This is the lid of a driverless vehicle's rear nose, seen by everyone and knocked by totes.

Datum: x from the vehicle's middle, y across, z from the floor.

- Below it, a steel skirt and window end at z 232. The skirt has its front at x 405, sides at y ±240 and corners of 65 mm radius; the window's face lies 1.5 mm further in. The cap continues the skirt's line with a 1 mm gap.
- Behind it, the top cover ends at x 285.
- A steel panel inside, top at z 247.4, carries all loads on the controls. M4 threads at (378, ±143).
- Controls: 22 mm stop button at (332, 168), 16 mm release switch at (332, 120), 16 mm charge socket at (368, 72).
- Hands and sleeves brush over it: no sharp edges.
- 120 a year, with no budget for a steel mould.

The shape curves at the corners and over the top edge, which folded sheet can't follow. An injection mould is ruled out at 120 a year, so the cap is vacuum-formed in ABS over a raised tool, trimmed, and drilled in a jig.

It starts at x 286 and z 233, which leaves the 1 mm gaps, and follows the skirt's 65 mm corners. The wall is 2.6 mm; with the inside resting on the panel at z 247.4, the top comes to 250. The sides lean in by 3 degrees so that the cap leaves the tool, and the top edge has a 12 mm radius that suits both the forming and passing sleeves. The trimmed rim stands 1.5 mm out over the window, where a hand would catch on a square edge, so its outer edge is broken by 0.5 mm all round with a scraper.

The steel panel takes the force of the controls, so the cap needs no ribs. Its holes are 0.5 mm over the fittings, and two M4 screws hold it down.

CAD program (FreeCAD, mm):

```python
"""Rear cap."""

import math
import FreeCAD as App
import Part
from FreeCAD import Vector

HALF_WIDTH = 240
SIDE_END = 285                      # the flat sides end here and the noses begin
SEAM = 1
NOSE_X, NOSE_R, NOSE_TOP = 405, 65, 250
WINDOW_Z = (166, 232)
CAP_WALL, CAP_EDGE, CAP_DRAFT = 2.6, 12, 3
RIM_BREAK = 0.5                     # the rim stands out over the window, in reach of hands
BUTTON_X, BUTTON_PITCH = 332, 48
STOP_Y = 3.5 * BUTTON_PITCH
BUTTON_Y = [STOP_Y - k * BUTTON_PITCH for k in range(1, 8)]
BUTTON_D = 16
STOP_D = 22
RELEASE_AT, CHARGE_AT = (BUTTON_X, BUTTON_Y[0]), (368, 72)      # brake release and charge socket
CAP_SCREWS = [(378, y) for y in (-143, 143)]
CLEAR = {3: 3.4, 4: 4.5, 5: 5.5, 6: 6.6, 8: 9}


def holes(z, depth, *sets):
    """Cylinders down from a height; each set is a diameter and its centres."""
    return [Part.makeCylinder(d / 2, depth, Vector(x, y, z), Vector(0, 0, -1))
            for d, centres in sets for x, y in centres]


def edges_at(shape, z):
    """The edges that lie at a height."""
    return [e for e in shape.Edges if abs(e.CenterOfMass.z - z) < 1e-3]


def nose_plan(z, start, front, half_width, corner, back_corner):
    centres = [
        (front - corner, half_width - corner, corner),
        (start + back_corner, half_width - back_corner, back_corner),
        (start + back_corner, -half_width + back_corner, back_corner),
        (front - corner, -half_width + corner, corner),
    ]
    arcs = [Part.makeCircle(r, Vector(x, y, z), Vector(0, 0, 1), 90 * i, 90 * (i + 1))
            for i, (x, y, r) in enumerate(centres)]
    edges = []
    for arc, following in zip(arcs, arcs[1:] + arcs[:1]):
        edges += [arc, Part.makeLine(arc.Vertexes[-1].Point, following.Vertexes[0].Point)]
    return Part.Wire(edges)


def cap_form(inset, below=0):
    """The cap as a solid, or the room in it, an inset smaller; below carries its drafted sides on under the rim."""
    rim, slope = WINDOW_Z[1] + SEAM - below, math.tan(math.radians(CAP_DRAFT))
    top = NOSE_TOP - inset
    plans = []
    for z in (rim, top):
        less = inset + (z - rim - below) * slope
        plans.append(nose_plan(z, SIDE_END + SEAM + less, NOSE_X - less, HALF_WIDTH - less, NOSE_R - less, CAP_EDGE + 3 - less))
    form = Part.makeLoft(plans, True, True)
    return form.makeFillet(CAP_EDGE - inset, edges_at(form, top))


CAP_HOLES = [(STOP_D + 0.5, [(BUTTON_X, STOP_Y)]), (CLEAR[4], CAP_SCREWS)]
REAR_CAP_HOLES = CAP_HOLES + [(BUTTON_D + 0.5, [RELEASE_AT, CHARGE_AT])]        # stop button, brake release and charge socket

cap = cap_form(0)
cap = cap.makeChamfer(RIM_BREAK, edges_at(cap, WINDOW_Z[1] + SEAM))
cap = cap.cut(cap_form(CAP_WALL, 1))
cap = cap.cut(holes(NOSE_TOP, 2 * CAP_WALL, *REAR_CAP_HOLES))

result = cap
Part.show(result)
```
